This part closes the front of an electric motor, carries its front bearing and bolts the motor to a machine. Measured rearward from the mounting face, the 20 x 52 x 15 bearing lies from 8 to 23 mm, goes in from the front and must not come out again; a 52 x 7 shaft seal may be added ahead of it. The machine has a 95 mm register 3 mm deep and four M8 bolts, which take 10 mm holes, on a 115 mm circle, on the diagonals. An aluminium housing meets the part at 10.2 mm, with an 86 mm bore 7 mm deep, a 3 mm dowel at (12, -46) standing 6 mm forward, and eight M4 cap screws at (±45, ±26) and (±26, ±45), driven from the front. The bearing brings 1,070 N radially, the housing 19.8 Nm and a 6.4 kg motor. It runs at up to 125 C, must keep dust out at the joint and fit a 110 mm square; 5,000 a year.

Bearing seat, register and housing spigot must share one axis, while the rest only links them. That suits a die casting in A380, turned where it fits. The bearing's bore runs out to the front at 52 mm, so the same bore seats the optional seal. A circlip groove 55 mm across holds the bearing. Hot aluminium outgrows the steel ring by 52 × 11.5e-6 × 105 = 0.06 mm, so the ring is bonded in as well.

The flange is a 98.3 mm square. An annular recess leaves a 3.5 mm web between hub and rim, and four diagonal ribs 18.5 mm wide carry load to the bolt corners. They are cored from behind to avoid thick metal. The eight screw heads sit in edge pockets with floors at 6 mm, so a 4 mm head stays 2 mm below the mounting face. The 5 mm spigot carries an O-ring groove, and the dowel enters before it does.

The part in build123d (millimetres):

```python
"""Front shield."""

from math import cos, radians, sin, sqrt, tan
from build123d import *

frame = 98.3
half = frame / 2
bolt_circle, bolt_hole = 115, 10
pilot_d, pilot_h = 95, 2.8
ear_r = 7
flange_t = 10.2
draft, core_draft = tan(radians(1)), tan(radians(3))
stock, joint_stock = 0.5, 0.8
lead_in, cast_r = 0.5, 0.5
recess_d, recess_floor = 84.6, 6
boss_d, boss_top = 60, -2.3  # left as cast, 1 behind the shaft's shoulder, so that a wide hub seats clear of it
rib_w, rib_top, rib_blend = 18.5, -0.6, 0.8
lug_d, lug_top = 64, -1.9
ejector_d, ejector_r, ejector_side, ejector_depth = 5.5, 37, 4.3, 0.2
pocket_r, pocket_floor = 4, 6
relief_r, relief_depth, relief_from, relief_to = 44.7, 1.4, 23, 38
web_t = 3.5
hub_d, hub_end, hub_hole = 61, 25.5, 45
rib_core_from, rib_core_to, ear_core_from, ear_core_to, core_half_angle = 32, 39, 44.2, 48.3, 10  # cored from behind
front_spigot_d = 86
spigot_h = 5
spigot_wall = 3.4
spigot_play = 0.04
dowel_hole = 3.1
dowel_hole_l = 7
front_dowel = (12, -46)
groove_w = 2
groove_depth = 1.17
groove_at = 1.4
screw_out, screw_side = 45, 26
side_screws = [(u * screw_out, v * screw_side) for u in (1, -1) for v in (1, -1)]
tie_bolts = [(u * screw_side, v * screw_out) for u in (1, -1) for v in (1, -1)]
front_od = 52
front_w = 15
front_at = 8
clip_groove_d = 55
clip_groove_w = 2.15
seat_play = 0.02
low = (Align.CENTER, Align.CENTER, Align.MIN)


def polar(r, angle):
    return r * cos(radians(angle)), r * sin(radians(angle))


def outline(points, plane=Plane.XY):
    """A closed outline through corners (u, v) or (u, v, radius)."""
    with BuildSketch(plane) as sketch:
        Polygon(*[p[:2] for p in points], align=None)
        for u, v, r in (p for p in points if len(p) == 3):
            fillet(sketch.vertices().sort_by_distance((u, v, 0))[0], r)
    return sketch.sketch


def half_section(points):
    """An outline of (radius, z), to be revolved about z."""
    return outline(points, Plane.XZ)


def sector(inner_r, outer_r, start, end, corner_r, z, grow=0):
    """A piece of a ring between two angles, with round corners."""
    a, b = (start + end) / 2, (end - start) / 2
    apex = -grow / sin(radians(b))
    with BuildSketch(Plane.XY.offset(z)) as sketch:
        Circle(outer_r + grow)
        Circle(inner_r - grow, mode=Mode.SUBTRACT)
        x, y = polar(2 * outer_r, b)
        Polygon((apex, 0), (apex + x, -y), (apex + x, y), align=None, rotation=a, mode=Mode.INTERSECT)
        fillet(sketch.vertices(), corner_r + grow)
    return sketch.sketch


def core(floor, mouth):
    """What a die's core takes out of a casting: drafted between two outlines, and rounded at its floor."""
    with BuildPart() as pocket:
        loft([floor, mouth], ruled=True)
        level = floor.vertices()[0].Z
        fillet(pocket.edges().filter_by_position(Axis.Z, level - 0.01, level + 0.01), cast_r)
    return pocket.part


def blind_hole(d, depth):
    """It goes down from z = 0, and ends in its drill's point."""
    with BuildPart() as hole:
        revolve(half_section([(0, 0), (d / 2, 0), (d / 2, -depth), (0, -depth - d / 2 * tan(radians(20)))]), Axis.Z)
    return hole.part


def screw_pocket(z):
    """The edge pocket round a screw's head, as wide as its draft makes it at z."""
    r = pocket_r + (pocket_floor - z) * core_draft
    top, far = screw_side + r, half + 3
    apex = screw_out - r * (1 + sqrt(2))
    flare = half - 1.2
    return outline([(apex, top, r), (far, top - (far - apex)), (far, top + far - flare), (flare, top, 2)], Plane.XY.offset(z))


def cast_front_shield():
    back, front = flange_t + joint_stock, -pilot_h - stock
    web_back, spigot_end = recess_floor + web_t, flange_t + spigot_h + stock
    spigot_in = front_spigot_d / 2 - spigot_wall
    recess_l, bore_l = recess_floor + pilot_h, front_at + front_w - front
    with BuildPart() as pocket_pair:
        add(core(screw_pocket(pocket_floor), screw_pocket(front - 1)))
        add(core(*[sector(relief_r, half + 1, relief_from, relief_to, 1.2, z, (relief_depth - pilot_h - z) * 0.2) for z in (relief_depth - pilot_h, front - 0.2)]))
        mirror(about=Plane.XZ)
    with BuildPart() as rib:
        loft([outline([(27, -w), (43.5, -w), (43.5, w), (27, w)], Plane.XY.offset(z))
              for z, w in ((rib_top, rib_w / 2), (recess_floor + 1, rib_w / 2 + (recess_floor + 1 - rib_top) * core_draft))], ruled=True)
        loft([sector(28, lug_d / 2, -16, 16, 0.8, z, g) for z, g in ((lug_top, 0), (rib_top + 0.5, 0.2))], ruled=True)
        with Locations((ejector_r, ejector_side, rib_top), (ejector_r, -ejector_side, rib_top)):
            Cylinder(ejector_d / 2, 2 * ejector_depth, mode=Mode.SUBTRACT)
    with BuildPart() as casting:
        with BuildSketch(Plane.XY.offset(back)):
            RectangleRounded(frame, frame, ear_r)
        shrink = (back + stock) * draft
        with BuildSketch(Plane.XY.offset(-stock)):
            RectangleRounded(frame - 2 * shrink, frame - 2 * shrink, ear_r - shrink)
        loft(ruled=True)
        # pilot and spigot
        revolve(half_section([(0, front), (pilot_d / 2 + 0.4, front), (pilot_d / 2 + 0.55, 0), (front_spigot_d / 2 + 0.7, back - 1),
                              (front_spigot_d / 2 + 0.4, spigot_end), (0, spigot_end)]), Axis.Z)
        revolve(half_section([(0, back), (hub_d / 2, back), (hub_d / 2 - 0.7, hub_end, 1), (0, hub_end)]), Axis.Z)
        # recess in front, channel behind the web
        revolve(half_section([(0, boss_top), (0, front - 0.5), (recess_d / 2 + core_draft, front - 0.5), (recess_d / 2 - recess_l * core_draft, recess_floor, 1.5),
                              (boss_d / 2 + recess_l * core_draft, recess_floor, 1.5), (boss_d / 2, boss_top)]),
                Axis.Z, mode=Mode.SUBTRACT)
        revolve(half_section([(hub_d / 2 + 0.5, web_back, 1.2), (spigot_in - 0.4, web_back, 1.2), (spigot_in + 0.7, hub_end + 1),
                              (hub_d / 2 - 0.7, hub_end + 1)]), Axis.Z, mode=Mode.SUBTRACT)
        with PolarLocations(0, 4, start_angle=45):
            add(rib.part)
        for angle in range(45, 360, 90):
            for way in (1, -1):
                middle = Rot(0, 0, angle) * Pos((boss_d + recess_d) / 4, way * rib_w / 2, recess_floor / 2)
                flank = casting.faces().sort_by_distance(middle.position)[0]
                fillet([edge for edge in flank.edges() if (edge @ 0.5).Z > 0], rib_blend)
        for angle in range(45, 360, 90):
            for inner, outer, floor, mouth in ((rib_core_from, rib_core_to, rib_top + web_t, web_back + 0.5), (ear_core_from, ear_core_to, web_t, back + 0.1)):
                add(core(*[sector(inner, outer, angle - core_half_angle, angle + core_half_angle, 1.5, z, g) for z, g in ((floor, -0.5), (mouth, 0))]), mode=Mode.SUBTRACT)
        # cored bearing bore and bolt holes
        revolve(half_section([(0, front - 1), (front_od / 2 - 0.25, front - 1), (front_od / 2 - 0.25 - bore_l * 1.5 * draft, front_at + front_w - stock, 0.8),
                              (hub_hole / 2 - 0.4, front_at + front_w - stock), (hub_hole / 2 - 0.6, hub_end + 1), (0, hub_end + 1)]), Axis.Z, mode=Mode.SUBTRACT)
        with Locations((0, 0, -1)), PolarLocations(bolt_circle / 2, 4, start_angle=45):
            Cone(bolt_hole / 2 - 0.25, bolt_hole / 2 - 0.85, back + 2, align=low, mode=Mode.SUBTRACT)
        with PolarLocations(0, 4):
            add(pocket_pair.part, mode=Mode.SUBTRACT)
    return casting.part


def spigot_cut(d, z, way):
    """What the lathe takes off a joint face at z and its spigot, which points along way: lead-in and O-ring groove included."""
    r = (d - spigot_play) / 2
    steps = [(75, 0), (r, 0), (r, groove_at), (r - groove_depth, groove_at), (r - groove_depth, groove_at + groove_w), (r, groove_at + groove_w),
             (r, spigot_h - lead_in), (r - lead_in, spigot_h), (r - spigot_wall - 1, spigot_h), (r - spigot_wall - 1, spigot_h + 2), (75, spigot_h + 2)]
    return half_section([(u, z + way * v) for u, v in steps])


bore, seat = (front_od + seat_play) / 2, front_at + front_w
with BuildPart() as shield:
    add(cast_front_shield())
    revolve(spigot_cut(front_spigot_d, flange_t, 1), Axis.Z, mode=Mode.SUBTRACT)
    # mounting face, pilot, bearing bore and circlip groove
    revolve(half_section([(0, -5), (75, -5), (75, 0), (pilot_d / 2, 0), (pilot_d / 2, lead_in - pilot_h), (pilot_d / 2 - lead_in, -pilot_h),
                          (bore + lead_in + boss_top + pilot_h, -pilot_h), (bore, boss_top + lead_in), (bore, front_at - clip_groove_w), (clip_groove_d / 2, front_at - clip_groove_w),
                          (clip_groove_d / 2, front_at), (bore, front_at), (bore, seat), (hub_hole / 2, seat), (hub_hole / 2, hub_end + 1), (0, hub_end + 1)]),
            Axis.Z, mode=Mode.SUBTRACT)
    with PolarLocations(bolt_circle / 2, 4, start_angle=45):
        Cylinder(bolt_hole / 2, 3 * flange_t, mode=Mode.SUBTRACT)
    with Locations([(x, y, pocket_floor - 0.1) for x, y in side_screws + tie_bolts]):
        Cylinder(4.5 / 2, flange_t, align=low, mode=Mode.SUBTRACT)
    with Locations((*front_dowel, flange_t)):
        add(blind_hole(dowel_hole, dowel_hole_l), mode=Mode.SUBTRACT)

result = shield.part
```
